- The job: drive a toy quadcopter's rotor wheel from a small motor.
- Motor shaft: Ø1.0 plain steel. Datum z = 0 at the shaft's free end, counting toward the motor; the motor's boss starts at z 4.4.
- Wheel: 61 teeth, module 0.4, 20°, profile shift -0.4, tip Ø24.88, root Ø23.08, acetal. Its teeth lie from z 0.6 to 2.6, on 14.0 mm centres, and are already thinned for 0.1 mm backlash.
- The motor is fitted with the pinion on, through a Ø5.2 hole.
- Load: up to 1.4 mN·m; designed for 32,500 rpm.
- The wheel is slid into mesh endways, from the free end.
- Dry running, some dust. 400,000 a year, four per craft.

Centres of 14.0 mm at module 0.4 allow 70 teeth in all, which leaves nine for the pinion. Nine plain 20° teeth would be badly undercut, so I shift the profile out by 0.4 modules. This matches the wheel's inward shift and keeps the centres. The tip becomes 4.7 mm, which still passes the 5.2 mm hole.

It is moulded in acetal. The wheel is acetal too, and that is a poor pair to run dry: like plastics wear and squeak more than unlike ones, and the pitch line runs at π x 3.6 mm x 32,500 / 60 = 6.1 m/s. So the pair's wear must be tested at full speed, dry and with dust; if it wears too fast, the pinion must change to nylon 66. All teeth lie in one mould half, so a parting error cannot split them. The tooth load is only 1.4 / 1.8 = 0.78 N.

The length is 3.2 mm: it covers the wheel's whole face and stays 1.2 mm off the motor's boss. The free end is chamfered so the wheel slides in. A 0.95 mm bore presses on the shaft, with a funnel at the motor end to start it. That stretches the bore about 5%, so its grip after ageing must be tested.

The part in OpenSCAD (millimetres):

```openscad
// Pinion.

$fn = 96;

LEAD_IN = 0.3;
MODULE = 0.4;
PINION_TEETH = 9;
SHIFT = 0.4;
PINION_D = 4.7;
PINION_L = 3.2;
PINION_BORE = 0.95;
ARC_STEPS = 12;
eps = 0.01;

function polar(radius, angle) = radius * [cos(angle), sin(angle)];

// The involute function, in degrees.
function inv(angle) = tan(angle) * 180 / PI - angle;

// The centre of the circle through three points.
function centre(a, b, c) =
    let (u = b - a, v = c - a, uu = u * u, vv = v * v,
         d = 2 * (u[0] * v[1] - u[1] * v[0]))
    a + [v[1] * uu - u[1] * vv, u[0] * vv - v[0] * uu] / d;

// Points on the short arc from a through b to c.
function arc(a, b, c) =
    let (m = centre(a, b, c), r = norm(a - m),
         from = atan2(a[1] - m[1], a[0] - m[0]),
         to = atan2(c[1] - m[1], c[0] - m[0]),
         sweep = (to - from + 540) % 360 - 180)
    [for (i = [0 : ARC_STEPS]) m + polar(r, from + sweep * i / ARC_STEPS)];

// A round boss, pin or hole, d across at the height root, that narrows by the draft toward the height end.
module post(d, root, end, draft) {
    tip = d / 2 - abs(end - root) * tan(draft);
    translate([0, 0, min(root, end)])
        cylinder(h = abs(end - root),
                 r1 = end > root ? d / 2 : tip,
                 r2 = end > root ? tip : d / 2);
}

// Involute teeth of 20 degrees, one of them on +x. Inside the base circle the flanks are radial.
module toothed(teeth, shift, outside_d) {
    pitch_r = MODULE * teeth / 2;
    pressure = 20;
    base_r = pitch_r * cos(pressure);
    tip_r = outside_d / 2;
    root_r = pitch_r - MODULE * (1.25 - shift);
    thick = MODULE * (PI / 2 + 2 * shift * tan(pressure));

    function half_angle(r) =
        thick / (2 * pitch_r) * 180 / PI + inv(pressure) - inv(acos(min(base_r / r, 1)));

    start = max(root_r, base_r);
    radii = [start, (start + tip_r) / 2, tip_r];
    foot = half_angle(root_r);

    function flank(at, side) = [for (r = radii) polar(r, at + side * half_angle(r))];

    polygon([
        for (k = [0 : teeth - 1])
            let (at = 360 * k / teeth, rising = flank(at, -1), falling = flank(at, 1))
            each concat(
                [polar(root_r, at - foot)],
                arc(rising[0], rising[1], rising[2]),
                arc(falling[2], falling[1], falling[0]),
                [polar(root_r, at + foot)]
            )
    ]);
}

difference() {
    intersection() {
        linear_extrude(PINION_L) toothed(PINION_TEETH, SHIFT, PINION_D);
        post(PINION_D - 4 * LEAD_IN, 0, PINION_L + eps, -50);
    }
    post(PINION_BORE, -eps, PINION_L + eps, 0);
    post(PINION_BORE + 2 * LEAD_IN + 2 * eps * tan(30), PINION_L + eps, PINION_L - 2 * LEAD_IN, 30);
}
```
